In a robot's wrist a small servo motor stands inside the housing and drives a flat reducer under it. One piece must hold both in line and close the housing.

- Housing: flat end face, 80 mm across, with a 56 mm bore and eight M3 threads on a 71 mm circle.
- Reducer: 79 mm flange with eight matching holes; 48 mm pilot, 2 mm high. Long screws from below clamp everything to the housing.
- Motor: 40 mm square, 30 mm pilot 2.5 mm high, two M4 screws on a 46 mm circle, put in from the motor's side, each at an angle midway between two of the housing's threads. Its shaft is 25 mm long and must end 10 mm inside the reducer.
- An 18 mm hub on the shaft begins 9 mm before the reducer's face.

Reducer peak torque is 23 Nm. Oil mist outside, IP54. 1,000 a year.

Shaft length fixes the height: 25 - 10 = 15 mm from motor face to reducer face. I split that into a 5 mm disc, 79 mm across like the reducer, and a 10 mm spigot that fits the housing's 56 mm bore.

All seats are round and share one axis, so the piece is turned from 6061 from both ends, then drilled, and painted on its rim alone: a coat on the seats would use up their 0.02 mm of play. A 30 mm bore centres the motor and gives the 18 mm hub plenty of room. A recess 48 mm wide and 2.5 mm deep takes the reducer's pilot without touching bottom.

The thick spigot also gives the motor's two M4 threads 7.5 mm of depth, and they end blind, so no grease creeps out along them. The eight screws pass through plain 3.4 mm holes. The disc is only clamped between reducer and housing, so 5 mm is enough. Both its faces and the motor's face go on a thin film of liquid gasket, which keeps the oil mist out and the grease in.

The part in build123d (millimetres):

```python
"""Motor flange. z runs up from the reducer to the motor; its zero is the wrist's centre, 76 mm above the motor's face and 91 mm above the reducer's."""

import math
from dataclasses import dataclass
from build123d import *

PLAY = 0.02  # comes off a spigot's diameter: H7 on h6
LEAD_IN = 0.5
PITCH = {3: 0.5, 4: 0.7, 5: 0.8, 6: 1, 8: 1.25, 10: 1.5, 12: 1, 16: 1.5, 25: 1.5}
CLEAR = {3: 3.4, 4: 4.5, 5: 5.5, 6: 6.6, 8: 9, 10: 11}
WAYS = {sign + axis: Vector(*(float(axis == a) for a in "XYZ")) * int(sign + "1") for sign in "+-" for axis in "XYZ"}


def level(axis, at):
    """The sketch plane square to an axis; its u and v are the other two axes in order."""
    return {"X": Plane.YZ.offset(at), "Y": Plane.XZ.offset(-at), "Z": Plane.XY.offset(at)}[axis]


def spot(axis, at, u=0, v=0):
    return level(axis, at).from_local_coords((u, v, 0))


def ring(circle, count, start=0, centre=(0, 0)):
    turns = [math.radians(start + 360 * k / count) for k in range(count)]
    return [(centre[0] + circle / 2 * math.cos(a), centre[1] + circle / 2 * math.sin(a)) for a in turns]


@dataclass
class Holes:
    """A pattern of holes in a face that looks toward `way` and lies at `at` on that axis."""
    way: str
    at: float
    points: list
    d: float
    depth: float
    kind: str = "plain"  # plain, tapped or reamed
    blind: bool = False
    seat: tuple = None  # counterbore: diameter, depth

    @property
    def core(self):
        if self.kind == "reamed":
            return round(self.d - (0.2 if self.d < 13 else 0.5), 1)
        return round(self.d - PITCH[self.d] + 0.01, 1) if self.kind == "tapped" else self.d

    @property
    def drilled(self):
        return self.depth + self.blind * {"tapped": 2 * PITCH.get(self.d, 0), "reamed": 1, "plain": 0}[self.kind]

    def places(self, lift=0):
        """Where a screw's head bears: `lift` above the face, or on the counterbore's floor."""
        out, sunk = WAYS[self.way], self.seat[1] if self.seat else 0
        return [Plane(spot(self.way[1], self.at, *p) + out * (lift - sunk), z_dir=out).location for p in self.points]

    def threads(self):
        mouths = [spot(self.way[1], self.at, *p) for p in self.points]
        return [{"male": False, "d": self.d, "pitch": PITCH[self.d], "from": m, "to": m - WAYS[self.way] * self.depth} for m in mouths]


MOTOR_PLUGS = {80: {"brake": ("Micro-Fit 2x1", -17), "motor": ("Mega-Fit 2x2", -3), "encoder": ("JST PA 7", 14)},
               60: {"motor": ("Mini-Fit 2x3", -9.5), "encoder": ("JST PA 7", 8.5)}, 40: {"motor": ("Micro-Fit 2x3", -6), "encoder": ("JST PA 7", 8.5)}}
PLUG_ROOMS = {"Mega-Fit 2x2": (13.1, 13.4, 11.2), "Mini-Fit 2x3": (14.2, 10, 9.2), "Micro-Fit 2x3": (10.3, 7.3, 6.2), "Micro-Fit 2x1": (7.3, 7.3, 6.2), "JST PA 7": (16.4, 5.7, 4.7)}


@dataclass(frozen=True)
class Servo:
    """A bought AC servo motor: face on z = 0, shaft toward +z, sockets toward +y."""
    frame: float
    pilot: float
    circle: float
    screw: int
    screws: int
    shaft: float
    reach: float
    key: float
    end_screw: int
    flange: float
    stator: float
    brake: float
    encoder: float

    @property
    def length(self):
        return self.stator + self.brake + self.encoder

    @property
    def key_top(self):
        return self.shaft / 2 + 0.4 * self.key

    def bolts(self, centre=(0, 0)):
        return ring(self.circle, self.screws, 45, centre)

    def shaft_thread(self):
        return Holes("+Z", self.reach, [(0, 0)], self.end_screw, 2.5 * self.end_screw + 1, "tapped", True)

    @property
    def plug_way(self):
        return (0, 0, 1) if self.frame > 40 else (0, 1, 0)

    def sockets(self):
        """The plug and the mouth of each socket: on the cap's side, or on the back of the smallest frame."""
        plugs = MOTOR_PLUGS[self.frame]
        y, z = ((self.frame + PLUG_ROOMS[plugs["motor"][0]][1] + 1) / 2, 22 - self.length) if self.frame > 40 else (-10, -self.length - 4.5)
        return {use: (plug, (x, y, z)) for use, (plug, x) in plugs.items()}


M100 = Servo(40, 30, 46, 4, 2, 8, 25, 3, 3, 6, 54, 26, 20)
R6_FLANGE_D = 79
R6_PILOT = 48
R6_CASE_BOLTS = ring(71, 8, 22.5)
WRIST_NOSE = -86
WRIST_BORE = 56
J6_MOTOR_FACE = -76
R6_SEAT = -91
MOTOR_FLANGE_HOLES = {
    "motor screws": Holes("+Z", J6_MOTOR_FACE, M100.bolts(), 4, 7.5, "tapped", True),
    "fixing screws": Holes("+Z", WRIST_NOSE, R6_CASE_BOLTS, CLEAR[3], WRIST_NOSE - R6_SEAT)}


def turned(axis, profile, centre=(0, 0), mode=Mode.ADD):
    """Revolves a profile of (diameter, place along the axis); a third number rounds that corner."""
    origin, way, out = spot(axis, 0, *centre), WAYS["+" + axis], level(axis, 0).x_dir
    with BuildSketch(Plane(origin, x_dir=out, z_dir=out.cross(way))) as half:
        with BuildLine():
            Polyline([(d / 2, t) for d, t, *_ in profile], close=True)
        make_face()
        for d, t, radius in (corner for corner in profile if len(corner) == 3):
            fillet(half.vertices().sort_by_distance((d / 2, t, 0))[0], radius)
    revolve(half.sketch, Axis(origin, way), mode=mode)


def steps(*runs):
    """The corners of a stepped profile from runs of (diameter, from, to)."""
    return [(d, t) for d, *ends in runs for t in ends]


def broken(profile, size=LEAD_IN):
    """The profile with a chamfer on each outer corner that has room for one."""
    points = [Vector(d / 2, t) for d, t, *_ in profile]
    around = list(zip(points[-1:] + points[:-1], points, points[1:] + points[:1]))
    sense, out = sum(b.cross(c).Z for _, b, c in around), []
    for corner, (a, b, c) in zip(profile, around):
        outer = (b - a).cross(c - b).Z * sense > 0 and abs((b - a).dot(c - b)) < 1e-6
        roomy = b.X > 0 and min((b - a).length, (c - b).length) > 2.2 * size
        ends = [b + (p - b).normalized() * size for p in (a, c)] if outer and roomy and len(corner) == 2 else [b]
        out += [(round(2 * p.X, 3), round(p.Y, 3), *corner[2:]) for p in ends]
    return out


def drill(*patterns, frame=Location()):
    for h in patterns:
        top = [(h.seat[0], 0), (h.seat[0], -h.seat[1]), (h.d, -h.seat[1])] if h.seat else [(h.d, 0)]
        point = [(h.core, -h.depth)] * (h.core != h.d) + [(h.core, -h.drilled)] * (h.drilled != h.depth) + [(0, -h.drilled - 0.3 * h.core)]
        with BuildPart() as tool:
            turned("Z", [(0, 0), *top, (h.d, -h.depth), *(point if h.blind else [(0, -h.depth)])])
        add([frame * place * tool.part for place in h.places(h.seat[1] if h.seat else 0)], mode=Mode.SUBTRACT)


MOTOR_FLANGE = broken(steps((R6_FLANGE_D, R6_SEAT, WRIST_NOSE), (WRIST_BORE - PLAY, WRIST_NOSE, J6_MOTOR_FACE),
                            (M100.pilot, J6_MOTOR_FACE, R6_SEAT + 2.5), (R6_PILOT, R6_SEAT + 2.5, R6_SEAT)), 0.4)

with BuildPart() as flange:
    turned("Z", MOTOR_FLANGE)
    drill(*MOTOR_FLANGE_HOLES.values())

result = flange.part
```
